The hub of a tool carousel holds two sealed bearings, 40 × 68 × 15 mm, with 59 mm between them, and their inner rings, 49 mm across, need a distance piece that stands still while the hub turns round it. From the front bearing's rear face, the hub's bore is 68 mm for the first 9 mm and then widens to 72 mm. The fitter closes this piece in between the bearings before there is a shaft, and later slides the hub, rear bearing first, over a fixed 39.99 mm shaft with a 1.2 mm chamfer, so it must not drift out of line; in use a nut clamps it between the rings, and it passes on up to 563 N along the shaft (100 kg on a 35° slope), and 300 a year are required.

A plain sleeve would carry the load, but it could slip 10 mm sideways in the hub and block the shaft where nobody can reach it. So I turn a sleeve with a collar.

The collar is 66 mm across and leaves 1 mm all round in the 68 mm bore. The sleeve can then be at most 1 mm off centre, and a 1 mm chamfer in its rear end, with the one on the shaft, picks that up. Once the shaft is in, the collar is centred and the hub turns round it without touching. It starts 2 mm from the front end, which keeps it off the bearing's seal and outer ring.

The sleeve is 59 mm long with a 40.2 mm bore. Its 48 mm outside stays within the inner rings. The chamfered end has 410 mm² of face, so the load gives 563 / 410 = 1.4 MPa. Even 20 kN from the nut would add only 20,000 / 410 = 49 MPa, so S235 is ample.

The part in build123d (millimetres):

```python
"""Main spacer."""

from build123d import *

MAIN = (40, 49, 68, 15)
MAIN_BEARINGS = (38, 112)
MAIN_GAP = MAIN_BEARINGS[1] - MAIN_BEARINGS[0] - MAIN[3]
MAIN_SPACER = [(20.1, 0), (24, 0), (24, 2), (33, 2), (33, 22), (24, 22), (24, MAIN_GAP), (20.1, MAIN_GAP, 1)]  # its collar keeps it near the middle of the hub's bore


def chamfered(outline):
    """The corners of a turned outline, with its chamfers cut."""
    corners = []
    for before, (r, z, *size), after in zip([outline[-1], *outline], outline, [*outline[1:], outline[0]]):
        corners += [tuple(Vector(r, z) + (Vector(*n[:2]) - Vector(r, z)).normalized() * size[0])[:2] for n in (before, after)] if size else [(r, z)]
    return corners


outline = MAIN_SPACER

with BuildPart() as body:
    with BuildSketch(Plane.XZ):
        Polygon(*chamfered(outline))
    revolve(axis=Axis.Z)

result = body.part
```
